- Lower half of a 10.8 kg robotic mower's watertight chassis; 20,000 a year; outdoors, hosed.
- Datum: ground under the rear axle; x forward, y left, z up, mm.
- Cover: joint at z 128.
- Wheel drives: 46.4 mm spigots at x 0, y ±100, z 93; fixings at x ±34, z 75 and 111, on y ±113.
- Caster bushes, 10 mm: (318, ±106), flanges at z 93 and 117; 53 N each, trailing 22 mm. A rubber cap, 16.4 mm inside, closes each tower above z 113.
- Cutter: 102 mm opening at (185, 0); four fixings on a 126 mm circle, at 45°. They clamp a rubber bellows on the floor, at z 100, which closes the opening.
- Battery, 76 x 38 x 70 mm, enters from below at (22, 0); its hatch seals at z 59.
- Board holder, z 133: (−32.5, ±33), (84, ±33). Front board, z 127: (310, ±34), (310, ±88).
- Guard, z 96: (124, ±61), (244, ±61). Handle, x −62: y ±81, z 85 and 105.

One moulding has to hold wheels, casters and cutter in line and stay dry inside. Glass-filled nylon is stiff enough at a 4 mm wall, and 20,000 a year carries a mould with slides for the motor seats and handle bosses.

The floor has two main levels. It lies at z 55 round the battery and motors, and rises to z 96 ahead, which leaves room below for casters and cutter.

Each caster's 53 N at 22 mm trail makes 1170 N mm. The bush centres are 15 mm apart, so each bush takes about 78 N sideways. Towers with four gussets carry that into the floor, and their seats are reamed to 10 mm after moulding. The bores open into the dry room, so the gussets stop at z 113 and leave each tower's top free for its rubber cap.

The rim has a groove 4 mm wide and 3.5 mm deep for a seal, with the cover's 18 screw bosses outside it. Two tall pins guide the cover down. The hatch opening has its own groove and a stiffening frame. The handle's screw holes are blind, so they cannot leak.

CAD program (CadQuery, mm):

```python
"""Tub. spare: what the moulding leaves in the seats of the caster bushes, to be reamed."""

import math
import cadquery as cq

DRAFT = 1  # degrees, on walls
RIB_DRAFT = 0.55  # degrees, on ribs, bosses and bores
AXLE_Z = 93  # also the wheel's radius over its studs
CASTER = (318, 106)  # swivel axis
CUTTER = (185, 0)  # axis of the cutter and its height setting
BIG, SMALL = (4.2, 3.5, 4.7, 8.6), (2.9, 2.4, 3.3, 6.4)

TOP = cq.Plane.XY()
SIDE = cq.Plane.XZ()  # outlines in (x, z), extruded along -y
FRONT = cq.Plane.YZ()  # outlines in (y, z), extruded along x


def lean(height, draft=DRAFT):
    return abs(height) * math.tan(math.radians(draft))


def polar(radius, angle, centre=(0, 0)):
    return centre[0] + radius * math.cos(math.radians(angle)), centre[1] + radius * math.sin(math.radians(angle))


def both(half):
    """A list of (x, y, ...) and its mirror image in y, as one loop."""
    return [*half, *((p[0], -p[1], *p[2:]) for p in reversed(half) if p[1])]


def across(half):
    """A list of (y, z, ...) and its mirror image in y, as one loop."""
    return [*half, *((-p[0], *p[1:]) for p in reversed(half) if p[0])]


def rect(x0, x1, y0, y1, r=0):
    return [(x0, y0, r), (x1, y0, r), (x1, y1, r), (x0, y1, r)]


def outline(corners, z=0, inset=0):
    """A closed wire through corners (x, y, radius), drawn in by inset."""
    pts = [cq.Vector(c[0], c[1], z) for c in corners]
    hand = math.copysign(1, sum(a.cross(b).z for a, b in zip(pts, pts[1:] + pts[:1])))
    runs = []
    for k, (p, corner) in enumerate(zip(pts, corners)):
        a, b = (p - pts[k - 1]).normalized(), (pts[(k + 1) % len(pts)] - p).normalized()
        p = p + cq.Vector(0, 0, hand).cross(a + b) * (inset / (1 + a.dot(b)))
        if len(corner) < 3 or not corner[2]:
            runs.append([p])
            continue
        r, half = max(corner[2] - inset * math.copysign(1, a.cross(b).z * hand), 0.3), math.acos(a.dot(b)) / 2
        runs.append([p - a * (r * math.tan(half)), p + (b - a).normalized() * (r / math.cos(half) - r), p + b * (r * math.tan(half))])
    edges = []
    for run, following in zip(runs, runs[1:] + runs[:1]):
        edges += [cq.Edge.makeThreePointArc(*run)] if len(run) == 3 else []
        edges.append(cq.Edge.makeLine(run[-1], following[0]))
    return cq.Wire.assembleEdges(edges)


def tiers(corners, levels, at=TOP):
    """The outline lofted through levels (z, inset)."""
    return cq.Solid.makeLoft([outline(corners, z, inset) for z, inset in levels], True).moved(cq.Location(at))


def pad(corners, z0, z1, inset=0, draft=DRAFT, at=TOP):
    """The outline at z0, extruded to z1 and narrowing by the draft."""
    return tiers(corners, [(z0, inset), (z1, inset + lean(z1 - z0, draft))], at)


def turned(profile, centre=(0, 0), at=TOP):
    """A profile of (radius, z) revolved about an upright axis."""
    body = cq.Workplane("XZ").polyline(profile).close().revolve(360, (0, 0, 0), (0, 1, 0))
    return body.translate((centre[0], centre[1], 0)).val().moved(cq.Location(at))


def peg(centre, d, z0, z1, draft=RIB_DRAFT, at=TOP):
    """A round boss or core pin, d across at z0 and narrowing to z1."""
    return turned([(0, z0), (d / 2, z0), (d / 2 - lean(z1 - z0, draft), z1), (0, z1)], centre, at)


def lead_in(d, mouth, toward, centre=(0, 0), size=0.5, at=TOP):
    """The chamfer of a bore d across, which runs from the height mouth toward another."""
    end = mouth + math.copysign(size + 0.4, toward - mouth)
    return turned([(0, mouth), (d / 2 + size, mouth), (d / 2 - 0.4, end), (0, end)], centre, at)


def rib(a, b, thick, z0, z1, at=TOP):
    """A rib from a to b, thick at its root z0."""
    a, b = cq.Vector(*a), cq.Vector(*b)
    side = cq.Vector(0, 0, 1).cross(b - a).normalized() * (thick / 2)
    return pad([p.toTuple()[:2] for p in (a - side, b - side, b + side, a + side)], z0, z1, draft=RIB_DRAFT, at=at)


def other_side(shape):
    return shape.mirror("XZ")


def pair(*shapes):
    return [s for shape in shapes for s in (shape, other_side(shape))]


def group(*shapes):
    """Shapes on one workplane, to be joined or cut together."""
    return cq.Workplane("XY").add(list(shapes))


RIM_Z, TUB_Z, FLOOR_Z = 128, 55, 96  # rim, and the undersides of the deep rear and the shallow front
TUB_WALL = 4
TUB_REAR, TUB_SIDE = -52, 100
TUB_PLAN = both([(TUB_REAR, TUB_SIDE, 9), (170, TUB_SIDE, 40), (232, 126, 40), (338, 126, 22)])
TUB_STEP = [(70, 45), (80, FLOOR_Z, 10), (360, FLOOR_Z), (360, 45)]  # (x, z): room for cutter and casters
SEAL_GROOVE = (4, 3.5)
RIM_SCREWS = both([(-61.5, 42), (-56, 104), (52, 109.5), (108, 109.5), (162, 109.5), (245, 135.5), (298, 135.5), (338, 126.5), (347.5, 45)])
RIM_PINS, RIM_PIN = [(347.5, 0), (80, -109.5)], (5, 17)  # they lead the cover onto its place before the neck of the cutter's height setting enters it; across, high
MOUNT_PLATE = 13  # the motor mounts' plates stand this far off the tub
MOUNT_SCREWS = [(x, y) for x in (-34, 34) for y in (-18, 18)]
BELLOWS_HOLE_R = 51
GUIDE_SCREWS = [polar(63, a, CUTTER) for a in range(45, 360, 90)]
GRIP_ROOM, GRIP_TOP = rect(-70, -29, -62, 62, 8), 112  # room for the fingers ahead of the handle
HOLDER_Z, HOLDER_REAR, HOLDER_FRONT = 133, both([(-32.5, 33)]), both([(84, 33)])  # all four are reached with the main board in place
HATCH_Z, HATCH_WAY = TUB_Z + TUB_WALL, rect(-19.5, 63.5, -22.5, 46, 11)  # the battery goes in from below; beside it is room for its plug and two fingers
HATCH_PLAN, HATCH_LAND, HATCH_DEEP = rect(-27.5, 71.5, -40.5, 64, 5), 2, 7  # the seal's groove lies this far from the opening, whose frame is this deep
HATCH_FRAME = HATCH_LAND + SEAL_GROOVE[0] + 3  # the frame reaches past the groove, and joins the screw bosses
HATCH_SCREWS = [(x, y) for x in (-10, 54) for y in (-34.5, 58)]
GUARD_SCREWS = both([(124, 61), (244, 61)])
FRONT_BOARD_Z, FRONT_BOARD_SCREWS = 127, both([(310, 34), (310, 88)])
CASTER_TOWER, BUSH_D = (93, 117), 10
LOOM_CLIPS, LOOM_Z = both([(112, 84), (196, 88), (268, 88)]), 112
HANDLE_SCREWS = across([(81, -23), (81, -43)])  # (y, down from the rim)
HANDLE_X = TUB_REAR - 10  # ends of its blind bosses
AXLE = cq.Plane((0, TUB_SIDE, AXLE_Z), (1, 0, 0), (0, 1, 0))  # on the left motor seat, z outward


def tub_body(wall):
    low = TUB_Z + wall
    body = tiers(TUB_PLAN, [(RIM_Z, wall), (low + 5 - wall / 2, wall + lean(RIM_Z - low - 5)), (low, wall / 2 + 6)])
    recess = pad(rect(-33, 80, HATCH_PLAN[0][1] - 0.5, HATCH_PLAN[2][1] + 0.5), HATCH_Z + wall, TUB_Z - 5, -wall, -DRAFT)
    return group(body).cut(group(pad(TUB_STEP, -150, 150, -wall, 0, SIDE), pad(GRIP_ROOM, TUB_Z - 5, GRIP_TOP + wall, -wall), recess))


def seal_ring(outside, inner, z0, z1, draft, plan=TUB_PLAN):
    return pad(plan, z0, z1, -outside, draft).cut(pad(plan, z0, z1, -inner, -draft))


def hatch_way():
    return pad(HATCH_WAY, HATCH_Z + HATCH_DEEP, HATCH_Z - 1, draft=-DRAFT)


spare = 0

floor, deep, (pin, high) = FLOOR_Z + TUB_WALL, HATCH_Z + TUB_WALL, RIM_PIN
handle = [(y, RIM_Z + z) for y, z in HANDLE_SCREWS]

tub = tub_body(0)
tub = tub.union(group(pad(TUB_PLAN, RIM_Z, RIM_Z - 7, -6.5)))  # rim
tub = tub.union(group(*(peg(p, BIG[3], RIM_Z, RIM_Z - 15) for p in RIM_SCREWS), *(peg(p, BIG[3], RIM_Z, RIM_Z - 5) for p in RIM_PINS)))
tub = tub.union(group(*(turned([(0, RIM_Z), (pin / 2, RIM_Z), (pin / 2 - 0.13, RIM_Z + high - 4), (0.8, RIM_Z + high), (0, RIM_Z + high)], p) for p in RIM_PINS)))
tub = tub.union(group(*pair(peg((0, 0), 52, -3, 0, at=AXLE), *(peg(p, BIG[3] + 0.4, -2, MOUNT_PLATE, at=AXLE) for p in MOUNT_SCREWS))))  # motor seats
tub = tub.union(group(*(peg(p, BIG[3] + 0.4, FLOOR_Z, FLOOR_Z - 9) for p in GUIDE_SCREWS)))
tub = tub.union(group(*(peg(p, 17, FLOOR_Z, CASTER_TOWER[0]) for p in both([CASTER]))))
tub = tub.union(group(*(peg(p, 10, TUB_REAR + 2, HANDLE_X, at=FRONT) for p in handle)))
tub = tub.cut(tub_body(TUB_WALL))
tub = tub.cut(group(seal_ring(SEAL_GROOVE[0], 0, RIM_Z, RIM_Z - SEAL_GROOVE[1], DRAFT)))

# caster towers and their gussets
tub = tub.union(group(*(peg(p, 17.4, floor, CASTER_TOWER[1]) for p in both([CASTER]))))
tub = tub.union(group(*pair(*(rib(polar(7, a, CASTER), polar(r, a, CASTER), 2.6, floor, floor + 13) for a, r in ((0, 17.5), (90, 17.5), (180, 30), (270, 30))))))

# frame and bosses of the battery hatch; bosses for the board holder, the guard and the front board
tub = tub.union(group(pad(HATCH_WAY, deep, HATCH_Z + HATCH_DEEP, -HATCH_FRAME), *(peg(p, BIG[3], deep, HATCH_Z + 12) for p in HATCH_SCREWS)))
tub = tub.union(group(*(peg(p, BIG[3] + 0.6, FLOOR_Z, HOLDER_Z) for p in HOLDER_FRONT), *(peg(p, BIG[3], GRIP_TOP + TUB_WALL, HOLDER_Z) for p in HOLDER_REAR)))
tub = tub.union(group(*(peg(p, BIG[3], floor, floor + 9) for p in GUARD_SCREWS)))
tub = tub.union(group(*(peg(p, SMALL[3] + 0.6, floor, FRONT_BOARD_Z) for p in FRONT_BOARD_SCREWS)))

# floor ribs and the forks that hold the looms
tub = tub.union(group(*pair(rib((88, 74), (300, 74), 2.6, floor, floor + 8), rib((260, 0), (260, 123.5), 2.6, floor, floor + 7), rib((100, 0), (100, 97), 2.6, floor, floor + 7), rib((290, 0), (290, 123.5), 2.6, floor, floor + 7))))
tub = tub.union(group(*(rib((x, y - 6.5), (x, y + 6.5), 2.6, floor, LOOM_Z + 7).cut(pad(rect(x - 2, x + 2, y - 3.6, y + 3.6), LOOM_Z - 4, LOOM_Z + 8, draft=-DRAFT)) for x, y in LOOM_CLIPS)))

holes = [peg(CUTTER, 2 * BELLOWS_HOLE_R, FLOOR_Z - 1, floor, -DRAFT), *(peg(p, BIG[1], RIM_Z, RIM_Z - 15) for p in RIM_SCREWS)]
holes += [peg(p, BIG[1], floor, FLOOR_Z - 7) for p in GUIDE_SCREWS]
holes += [peg(p, BUSH_D - spare, end, sum(CASTER_TOWER) / 2, RIB_DRAFT * bool(spare)) for p in both([CASTER]) for end in CASTER_TOWER]
holes += [lead_in(BUSH_D, end, inside_z, p) for p in both([CASTER]) for end, inside_z in (CASTER_TOWER, CASTER_TOWER[::-1])]
holes += [hatch_way(), seal_ring(HATCH_LAND + SEAL_GROOVE[0], HATCH_LAND, HATCH_Z, HATCH_Z + SEAL_GROOVE[1], DRAFT, HATCH_WAY), *(peg(p, BIG[1], HATCH_Z, HATCH_Z + 10) for p in HATCH_SCREWS)]
holes += [peg(p, BIG[1], HOLDER_Z, floor - 1) for p in HOLDER_FRONT] + [peg(p, BIG[1], HOLDER_Z, HOLDER_Z - 14) for p in HOLDER_REAR]
holes += [peg(p, BIG[1], FLOOR_Z, floor + 6.5) for p in GUARD_SCREWS]
holes += [peg(p, SMALL[1], FRONT_BOARD_Z, floor + 3) for p in FRONT_BOARD_SCREWS]
holes += pair(peg((0, 0), 47, 1, -7, at=AXLE), *(peg(p, BIG[1], MOUNT_PLATE, -1, at=AXLE) for p in MOUNT_SCREWS))
holes += [peg(p, BIG[1], HANDLE_X, TUB_REAR + 1, at=FRONT) for p in handle]

result = tub.cut(group(*holes))
```
